- Corner post at the control end of a lifting platform: it carries the guard and two light instrument frames. Two a machine, 200 a year; left and right should be the same piece.
- Heights count from the path. The inner faces of the pair are 343 mm apart.
- Foot: an end beam meets the inner face from 557 to 617.
- Head: a 4 mm cap lies on it, and a guard hoop stands on that at 1,584.
- M8 bolts cross it from side to side in spacer tubes of 12 mm: instrument clamps at 665, 747, 1,379 and 1,461, and a cross bar at 1,120.
- The left post's inner face holds M5 screws at 1,066, 1,206, 1,488 and 1,536.
- Worst case: 500 N sideways at 1,755, all on one post.
- Humid air.

Clamp saddles and brackets need flat faces, so the post is square tube rather than round: 35 x 35 x 2.5 in S355, sawn to 1,028 mm, drilled and painted.

- It runs from 552 to 1,580, so the end beam is welded over its full height and the cap brings the head to 1,584.
- Five 12.2 mm cross holes take the spacer tubes. Welded in, these stop the M8 bolts from crushing the 2.5 mm walls.
- Four 7 mm holes in the inner face take M5 rivet nuts, because a thread in 2.5 mm would hold only three turns. Both posts have them, so left and right are one piece.
- The weakest place is the lowest clamp hole: 500 N x 1,090 mm / 2,175 mm³ = 250 MPa against 355, without counting the spacer tube.

The model, in build123d:

```python
"""Near post."""

from functools import cache
from build123d import *

RIVET_NUT = (7, 12)
POST = (35, 35, 2.5)
POST_Z = (552, 1584)
POST_CAP = (40, POST[1], 4)
BAR_Z = 1120
CRUSH_HOLE = 12.2
SCREEN_BASE_Z = 1512
JUNCTION_AT = (-122, -865, 1136)
JUNCTION_BRACKET_Z = (-70, 70)
BOW_Z = (706, 1420)
CLAMP_BOLT_Z = 41
CUT = Mode.SUBTRACT
X = Vector(1, 0, 0)
Z = Vector(0, 0, 1)


def both(half):
    return (-half, half)


def circles(centres, diameter):
    with BuildSketch() as sketch:
        with Locations(*centres):
            Circle(diameter / 2)
    return sketch.sketch


def box_radius(wall):
    return 1.6 * wall


def box_section(width, height, wall):
    """EN 10219 hollow section."""
    with BuildSketch() as sketch:
        RectangleRounded(width, height, box_radius(wall))
        RectangleRounded(width - 2 * wall, height - 2 * wall, box_radius(wall) - wall, mode=CUT)
    return sketch.sketch


def across_axis(axis):
    return Plane.YZ if axis.X else Plane.XZ if axis.Y else Plane.XY


def pad(axis, sketch, span, mode=Mode.ADD):
    """Extrudes a sketch between two stations of an axis. Its coordinates are (y, z) along X, (x, z) along Y, (x, y) along Z."""
    extrude(Pos(axis * min(span)) * (across_axis(axis) * sketch), abs(span[1] - span[0]), dir=axis, mode=mode)


def holes(axis, centres, diameter, span=both(2500)):
    pad(axis, circles(centres, diameter), span, CUT)


@cache
def make_far_post():
    with BuildPart() as post:
        pad(Z, box_section(*POST), (POST_Z[0], POST_Z[1] - POST_CAP[2]))
        holes(X, [(0, BAR_Z)], CRUSH_HOLE)
    return post.part


POST_FIXINGS = [*[JUNCTION_AT[2] + z for z in JUNCTION_BRACKET_Z], *[SCREEN_BASE_Z + z for z in both(24)]]


@cache
def make_near_post():
    with BuildPart() as post:
        add(make_far_post())
        holes(X, [(0, z + bolt) for z in BOW_Z for bolt in both(CLAMP_BOLT_Z)], CRUSH_HOLE)
        holes(X, [(0, z) for z in POST_FIXINGS], RIVET_NUT[0], (0, POST[0]))
    return post.part


result = make_near_post()
```
